Between factory and machine, the open power socket of a servo motor has to be kept free of dust and knocks by something that a fitter pushes on and pulls off by hand, without tools. The socket is a hard plastic box of 15.8 x 8.2 mm with 1 mm corners; it stands 5.8 mm above its base, tapers by 0.6° a side toward its open top, and its longest contact, the earth's, ends 0.4 mm below the rim, the other three 1.3 mm. There may be no more than 12 mm above the base; 60,000 are needed a year.

It has to hold by its own stretch, so I mould it in a soft thermoplastic elastomer as a one-piece cap.

The inside is 15.4 x 7.8 mm at the mouth, 0.2 mm smaller than the socket on each side. It tapers by the same 0.6°, so the grip is even over the height and the cap also leaves its core easily.

The walls are 1 mm thick and the roof 0.8 mm. The room inside is 6 mm high at the walls, so the cap can seat on the base before it touches the socket's rim.

The roof rises by 1.1 mm over sloping margins, and the edge below them is rounded by 0.5 mm. Overall the cap stands 7.9 mm above the base, well within the 12 mm allowed.

CAD program (CadQuery, mm):

```python
"""Power cap."""

import math
import cadquery as cq

LEAST_DRAFT = 0.6
POWER_BASE_H = 3.4
POWER_BODY, POWER_BODY_H = (15.8, 8.2, 1), 9.2
CAP_WALL, CAP_GRIP = 0.8, 0.2
POWER_CAP_ROOF = (2.1, 1.1)


def grown(size, by):
    """A rounded rectangle (width, depth, corner), larger all round."""
    return size[0] + 2 * by, size[1] + 2 * by, max(size[2] + by, 0.3)


def cap_solid(size, eave, roof, edge):
    """A drafted, rounded box under a low roof with sloping margins."""
    lean = eave * math.tan(math.radians(LEAST_DRAFT))
    sections = [
        cq.Sketch()
        .rect(size[0] - 2 * inset, size[1] - 2 * inset)
        .vertices()
        .fillet(max(size[2] - inset, 0.6))
        .moved(cq.Location(cq.Vector(0, 0, z)))
        for z, inset in ((0, 0), (eave, lean), (eave + roof[1], roof[0]))
    ]
    solid = cq.Workplane("XY").placeSketch(*sections).loft(ruled=True)
    if edge:
        solid = solid.edges().filter(lambda e: abs(e.Center().z - eave) < 0.01).fillet(edge)
    return solid


POWER_CAP = (POWER_BODY, POWER_BODY_H - POWER_BASE_H, POWER_CAP_ROOF)


def cap_room(body, height, roof):
    return cap_solid(grown(body, -CAP_GRIP), height + 0.2, (roof[0] - 0.6, roof[1]), 0)


def make_cap(body, height, roof, edge):
    cap = cap_solid(grown(body, CAP_WALL), height + CAP_WALL + 0.2, roof, edge)
    return cap.cut(cap_room(body, height, roof))


result = make_cap(*POWER_CAP, edge=0.5)
```
